The carriage of a wall printer is pulled by a toothed belt cut from the roll, and both ends of that belt have to be gripped at the carriage with up to 500 N of pull. The belt is 15 mm wide, with teeth 1.9 mm high every 5 mm; its back lies on two pads, and M4 threads behind them form a rectangle 50 mm along the belt by 24 mm across, centred on the point where the ends meet. At the top of travel the same part must strike a rubber buffer 15 mm in diameter, whose axis runs parallel to the belt, 17 mm to one side of its centre line and 3.3 mm out from the roots of its teeth. One per machine makes 300 a year.

A grooved plate over the teeth holds the belt by shape, not only by friction. Grooves 3 mm wide and 2 mm deep, every 5 mm, take the 1.9 mm teeth. At 90 mm long there are 18 of them, nine for each end, so a tooth carries 500/9 = 56 N at the peak. One plate across both ends also keeps them in step where they meet.

The buffer sets the other sizes. Its far edge is 17 + 7.5 = 24.5 mm from the centre line, so the plate is 50 mm wide. At 6 mm thick, the middle of its end face is 3 mm from the tooth roots, almost on the buffer's axis.

The four 4.5 mm holes lie clear of the belt's edges. I mill it from 6061 flat bar and run the grooves across the full width, so that the cutter passes straight through. Tumbling takes off the burrs that would cut the belt.

The part in CadQuery (millimetres):

```python
"""Belt clamp. Grips both ends of the scan belt, and meets the top buffer across its middle"""

import cadquery as cq

CLEAR = {3: 3.4, 4: 4.5, 5: 5.5, 6: 6.6, 8: 8.5}
BELT_PITCH = 5
TOOTH_ROOT = 3
CLAMP_L = 40
SCAN_CLAMP_W = 50
CLAMP_T = 6
CLAMP_SCREWS = 24
CLAMP_GROOVE = 2
CLAMP_PITCH = 50


def belt_grooves(length, width):
    return (
        cq.Workplane("XY")
        .rarray(BELT_PITCH, 1, length // BELT_PITCH, 1)
        .box(TOOTH_ROOT, width, 2 * CLAMP_GROOVE)
    )


clamp = (
    cq.Workplane("XY")
    .rect(CLAMP_L + CLAMP_PITCH, SCAN_CLAMP_W)
    .extrude(-CLAMP_T)
    .cut(belt_grooves(CLAMP_L + CLAMP_PITCH, SCAN_CLAMP_W))
    .faces("<Z")
    .workplane(origin=(0, 0, 0))
    .rect(CLAMP_PITCH, CLAMP_SCREWS, forConstruction=True)
    .vertices()
    .hole(CLEAR[4])
)

result = clamp
```
